This is the soft member of a ring on a child's digit, 18 mm across, and it passes a cord's pull of up to 41 N on to the digit. A rigid cord anchor sits on the palm side: its saddle has a radius of 5.5 mm centred 6.4 mm from the digit's axis, is 8.6 mm wide, and leaves a channel 1.4 mm high and 3.2 mm wide over it. The channel is open toward the fingertip, but for a ramped lip 0.4 mm high on the saddle. On the back, a rigid housing has an opening 7.0 mm wide that steps out to 8.0 mm between 10.6 and 11.7 mm from the axis. Above it, in a pocket, lie the eyes of two elastic links, which this part must shut in. Both are pushed on by hand and must stay on in use. Each child is measured, and 120 are made a year.

Since the pull tries to open the ring, I make it one closed loop without a joint. It is laser-cut from polyurethane rubber sheet 3 mm thick, which becomes its width, so a new digit size needs only a new outline.

The wall is 1.5 mm round the digit. On the palm side the loop is drawn out over the saddle, with a band of 1.3 mm that fits the channel. The band gives by 0.3 mm to pass the saddle's lip, and drops behind it. The thinnest section on each side is 1.3 x 3 mm. Both sides leave the saddle at 35 degrees to the pull, so each carries 41 / (2 x cos 35°) = 25 N, which gives 25 / 3.9 = 6.4 MPa. Polyurethane rubber breaks at about 30 MPa or more, so the loop holds, though it stretches. The saddle lies in a pocket 8.8 mm wide, whose ends keep it from sliding round the digit.

On the back stands a key with a 6.8 mm neck and a 7.8 mm head. The head's corners are bevelled by 0.4 mm, so it squeezes through the 7 mm opening and springs out behind the step.

CAD program (CadQuery, mm):

```python
"""Large hoop. The soft part of a ring. The anchor's saddle lies in a pocket of its bore, whose ends keep it from sliding round."""

import math
import cadquery as cq

PLAY = 0.2
RING_WIDTH, RING_WALL, HOOP_ROUND = 3, 1.5, 0.3
LARGE_BORE = 18
BARB = 0.4  # depth of the catches that keep housing and anchor on the hoop
KEY_NECK, KEY_RISE, KEY_TOP = 6.8, 1.7, 2.6  # the hoop's key, which snaps into the housing and shuts the links' pocket; heights from the bore
ANCHOR_WIDTH = 8.6
SADDLE, SADDLE_HEIGHT, SADDLE_BAND = 5.5, 2.9, 1.3  # radius, height from the bore, the hoop over it: the cord's eye presses the saddle into the hoop


def saddle_centre(bore):
    return SADDLE - SADDLE_HEIGHT - bore / 2


def hoop_outline(bore):
    """The outside of a hoop: round the digit, drawn out over the anchor's saddle, and with the key for the housing on its back."""
    radius, nose, centre = bore / 2 + RING_WALL, SADDLE + SADDLE_BAND, saddle_centre(bore)
    flank = math.acos((nose - radius) / centre)
    a = (radius * math.sin(flank), -radius * math.cos(flank))
    b = (nose * math.sin(flank), centre - nose * math.cos(flank))
    neck, head, rise, top = KEY_NECK / 2, KEY_NECK / 2 + BARB + PLAY / 2, bore / 2 + KEY_RISE, bore / 2 + KEY_TOP
    foot = math.sqrt(radius**2 - neck**2)  # where the key's neck leaves the round
    return (
        cq.Workplane("XY")
        .moveTo(*b)
        .lineTo(*a)
        .threePointArc((radius, 0), (neck, foot))
        .lineTo(neck, rise)
        .lineTo(head, rise)
        .lineTo(head, top - BARB)
        .lineTo(head - BARB, top)
        .lineTo(BARB - head, top)
        .lineTo(-head, top - BARB)
        .lineTo(-head, rise)
        .lineTo(-neck, rise)
        .lineTo(-neck, foot)
        .threePointArc((-radius, 0), (-a[0], a[1]))
        .lineTo(-b[0], b[1])
        .threePointArc((0, centre - nose), b)
        .close()
    )


bore = LARGE_BORE

pocket = (
    cq.Workplane("XY", origin=(0, saddle_centre(bore), 0))
    .circle(SADDLE)
    .extrude(RING_WIDTH, both=True)
    .intersect(
        cq.Workplane("XY", origin=(0, saddle_centre(bore), 0)).box(ANCHOR_WIDTH + PLAY, 3 * SADDLE, 3 * RING_WIDTH)
    )
)
hoop = (
    hoop_outline(bore)
    .extrude(RING_WIDTH / 2, both=True)
    .cut(cq.Workplane("XY").circle(bore / 2).extrude(RING_WIDTH, both=True))
    .cut(pocket)
    .edges("|Z")
    .filter(lambda e: abs(abs(e.Center().x) - (ANCHOR_WIDTH + PLAY) / 2) < 0.01 and e.Center().y < 0)
    .fillet(HOOP_ROUND)
)

result = hoop
```
